The pressure tube of a prosthetic knee's damper. Heights are from its lower pivot axis, upward. 2000 a year.

- Piston: 27 mm seal, 26 mm long, its middle travelling from 77 down to 32 mm.
- Caps: one in each end, inner faces at 18.3 and 91.5. From its inner face each is 27 mm to 3.7, cones out to 28 mm at 5.6, and ends at 7.1 against a 28 × 1.2 circlip (groove 29.4 × 1.3). Its hub ends at 10.5. Their O-rings mustn't cross an edge.
- Pivot ring: screws on from below, M33 × 1, its top at 19.
- Return spring: 39.4 mm outside, 33 mm inside, round the tube, standing on a 1 mm seat at 29.
- Filling: an M4 button screw, head 7.6 × 2.2, with a 4 × 1 O-ring, fitted after the caps.

Frame walls stand 20.5 mm either side of the axis. Pressure reaches 180 bar, and rain reaches the outside.

At 180 bar a 2.5 mm wall round the 27 mm bore sees 18 × 13.5 / 2.5 = 97 MPa. That suits 7075, turned and then hard anodised against the sliding seals and rain.

Both mouths open to 28 mm before the bore begins. The caps' O-rings, which seal at 27 mm, pass the circlip grooves without touching and climb a cone. The lower groove lies under the M33 thread, where about 1.2 mm of wall remains; the cap's 8.3 kN pulls it with about 73 MPa.

A 39.4 mm collar from 19 to 29 does three jobs: the pivot ring stops under it, the spring stands on it, and it gives depth for the filling port. It passes the frame walls with 0.8 mm. A 32.7 mm pilot above it centres the spring; the tube then drops to 32 mm.

The port is at 24 mm, above the lower cap and below the piston seal's lowest point, so no seal crosses it. A spot face sinks the screw's head flush with the collar.

The part in build123d (millimetres):

```python
"""Cylinder."""

from build123d import *

LEAD = 0.4  # lead-in chamfer
BORE = 27
SPRING_D = 39.4
SPRING_PILOT = 32.7
TUBE_FOOT, TUBE_TOP, TUBE_D, TUBE_THREAD, CUP_TOP, SHOULDER = 7.8, 102, 32, 33, 19, 29
FILL_Z, FILL_D, FILL_FACE, FILL_SPOT, FILL_WELL = (CUP_TOP + SHOULDER) / 2, 4, 17.5, 8, (6.6, 0.75)  # filled under vacuum; the screw is flush with the collar, and no seal passes its hole
GLAND_D, GLAND_T, GLAND_L, GLAND_CONE = 28, 7.1, 10.5, (3.7, 5.6)
CLIP_GROOVE = 29.4
CLIP_SLOT = 1.3
TUBE_MOUTH = [(GLAND_D / 2 + 0.3, 0), (GLAND_D / 2, 0.3), (GLAND_D / 2, GLAND_L - GLAND_T - CLIP_SLOT), (CLIP_GROOVE / 2, GLAND_L - GLAND_T - CLIP_SLOT),
              (CLIP_GROOVE / 2, GLAND_L - GLAND_T), (GLAND_D / 2, GLAND_L - GLAND_T), (GLAND_D / 2, GLAND_L - GLAND_CONE[1]), (BORE / 2, GLAND_L - GLAND_CONE[0])]
CYLINDER = [*((r, TUBE_FOOT + z) for r, z in TUBE_MOUTH), *((r, TUBE_TOP - z) for r, z in TUBE_MOUTH[::-1]), (TUBE_D / 2 - LEAD, TUBE_TOP), (TUBE_D / 2, TUBE_TOP - 1),
            (TUBE_D / 2, SHOULDER + 4), (SPRING_PILOT / 2, SHOULDER + 3), (SPRING_PILOT / 2, SHOULDER), (SPRING_D / 2, SHOULDER), (SPRING_D / 2, CUP_TOP), (TUBE_THREAD / 2 - 0.7, CUP_TOP),
            (TUBE_THREAD / 2 - 0.7, CUP_TOP - 2), (TUBE_THREAD / 2, CUP_TOP - 2), (TUBE_THREAD / 2, TUBE_FOOT + 0.7), (TUBE_THREAD / 2 - 0.7, TUBE_FOOT)]


def outline(corners, plane=Plane.XZ):
    with BuildSketch(plane) as sketch:
        with BuildLine():
            for a, b in zip(corners, [*corners[1:], corners[0]]):
                RadiusArc(a[:2], b[:2], b[2]) if len(b) > 2 else Line(a[:2], b)
        make_face()
    return sketch.sketch


def drilled(at, along, d, depth):
    add(Solid.make_cylinder(d / 2, depth, Plane(at, z_dir=along)), mode=Mode.SUBTRACT)


with BuildPart() as cylinder:
    revolve(outline(CYLINDER), Axis.Z)
    for start, d in ((0, FILL_D), (FILL_FACE - FILL_WELL[1], FILL_WELL[0]), (FILL_FACE, FILL_SPOT)):
        drilled((start, 0, FILL_Z), (1, 0, 0), d, SPRING_D)

result = cylinder.part
```
